Needed: 280 a year of the ring that sets a slipping brake inside a robot joint. It turns on a motor shaft's M18 x 0.5 thread, which has a flat along one side, and presses a stack of wave springs, 18.4 mm inside and 23 mm outside, with 50 to 200 N. From its middle setting it must move 0.4 mm either way, and the thread ends 1.9 mm behind the springs' face. A solenoid stands beside it with its nearest side 12.5 mm from the shaft's axis, while the ring spins at up to 3030 rpm. It is set once with a spanner from behind and then locked with adhesive.

There is 1.9 mm of thread and 0.4 mm of it is for adjustment, so the nut is 1.5 mm thick. That gives three turns of the fine thread. Their shear area is about π × 17.5 × 1.5/2 = 41 mm², so 200 N loads it with 5 MPa and the interrupted thread does no harm.

A part this thin is best cut from sheet. I use 304 stainless, laser cut with the hole under size, then drilled and tapped in a jig so that the thread stands square to the face.

The outline is a hexagon of 22 mm across flats for the spanner. Its full corners would measure 25.4 mm and strike the solenoid at 12.5 mm radius. So they are cut to a 23.6 mm circle, which leaves 0.7 mm. The springs overhang the flats by 0.5 mm at most and are carried over the rest of their width.

The model, in OpenSCAD:

```openscad
// Brake nut.

$fn = 96;

SHAFT_TAIL = 18;
BRAKE_NUT = [23.6, 22, 1.5];  // across corners, across flats, thickness
eps = 0.01;

module hexagon(flats) {
    circle(d = flats / cos(30), $fn = 6);
}

module brake_nut() {
    difference() {
        linear_extrude(BRAKE_NUT[2])
            intersection() {
                hexagon(BRAKE_NUT[1]);
                circle(d = BRAKE_NUT[0]);
            }
        translate([0, 0, -eps])
            cylinder(d = SHAFT_TAIL, h = BRAKE_NUT[2] + 2 * eps);
    }
}

brake_nut();
```
